The legs of an exoskeleton are set apart to suit the patient's pelvis. Each leg hangs on a carriage that slides on two fixed rods, hardened, 20 mm h6, 245 mm apart. Design the bearing between carriage and rod. It also has to end the inward travel.

- The carriage is aluminium, 50 mm thick, bored 25.98 mm right through.
- Zero is the carriage's outer face. At the innermost setting, the frame's fixed column lies 85 mm inward of it, and your part must land there.
- The hip's drive twists the carriage about the rods' direction with up to 280 N m: 1.14 kN on each bearing.
- A handwheel can press each part against the column with about 1 kN.

It moves a few times a day, by hand, with little grease. 240 a year.

Slow, rare travel with little grease suits a plain bush of phosphor bronze, turned from bar. Making it 85 mm long lets one piece do both jobs: 50 mm sit in the carriage, and 35 mm reach inward and land on the column.

The outside is 26.04 mm, pressed with 0.06 mm into the bore. Pressing closes the inside by roughly half of its 0.09 mm of play, so I bore it to 20.09 mm and expect about 0.045 mm on the rod within the carriage.

At the landing end the bore opens to 21 mm over 14 mm. If the tip is bruised by the column, it has half a millimetre before it touches the rod. Of the remaining 71 mm, the 21 mm outside the carriage aren't squeezed and keep their 0.09 mm of play. So the 50 mm inside it carry the 1.14 kN, at 1.1 MPa, which is still little for bronze. The tip takes its 1 kN on 138 mm², about 7 MPa. Both rims have a 0.6 mm lead-in for pressing.

The model, in build123d:

```python
"""Guide bush. Its long end stops the carriage on the centre column."""

import math
from build123d import *

UP = (0, 0, 1)
DOWN = (0, 0, -1)
PROUD = 0.04  # and a turned piece that is pressed in is left this much over
BUSH_PLAY = 0.09  # a bronze bush is bored this much over its pin, and closes by half of it as it is pressed in
WIDTH_TRAVEL = (-40, 70)
HOLDER_GAP = 60
GUIDE_ROD = 20
CARRIAGE_AT = 105
CARRIAGE_T = 50
BUSH_D = 26


def at(point, way=UP, x=None):
    """A place at point whose z axis points along way."""
    return Location(Plane(Vector(point), x_dir=x, z_dir=way))


def outline(corners):
    """A sketch through corners (x, y) or (x, y, radius)."""
    points, ends, edges = [Vector(*c[:2]) for c in corners], [], []
    for k, corner in enumerate(corners):
        here, radius = points[k], corner[2] if len(corner) > 2 else 0
        back, on = (points[k - 1] - here).normalized(), (points[(k + 1) % len(points)] - here).normalized()
        half = math.radians(back.get_angle(on)) / 2
        run = radius / math.tan(half)
        crown = here + (back + on).normalized() * (radius / math.sin(half) - radius) if radius else None
        ends.append((here + back * run, crown, here + on * run))
    for (start, crown, end), (following, _, _) in zip(ends, ends[1:] + ends[:1]):
        if crown is not None:
            edges.append(Edge.make_three_point_arc(start, crown, end))
        if (following - end).length > 1e-5:
            edges.append(Edge.make_line(end, following))
    return Face(Wire(edges))


def rod(point, way, diameter, length, mode=Mode.ADD):
    with Locations(at(point, way)):
        Cylinder(diameter / 2, length, align=(Align.CENTER, Align.CENTER, Align.MIN), mode=mode)


def hole(point, way, diameter, depth):
    rod(point, way, diameter, depth, Mode.SUBTRACT)


def turned(profile, mode=Mode.ADD, place=Location()):
    """Revolves corners (diameter, z) or (diameter, z, radius) about z."""
    sketch = outline([(p[0] / 2, *p[1:]) for p in profile])
    revolve(place * (Plane.XZ * sketch), Axis.Z.located(place), mode=mode)


def sleeve(outside, bore, z0, z1, lead=0.0):
    """A plain ring, with a lead-in on both outer edges."""
    rim = [(outside - 2 * lead, z0), (outside, z0 + lead), (outside, z1 - lead), (outside - 2 * lead, z1)] if lead else [(outside, z0), (outside, z1)]
    turned([(bore, z0), *rim, (bore, z1)])


BUSH_L = CARRIAGE_T + CARRIAGE_AT + WIDTH_TRAVEL[0] - HOLDER_GAP / 2

with BuildPart() as bush:
    sleeve(BUSH_D + PROUD, GUIDE_ROD + BUSH_PLAY, 0, BUSH_L, 0.6)
    hole((0, 0, BUSH_L), DOWN, GUIDE_ROD + 1, 14)

result = bush.part
```
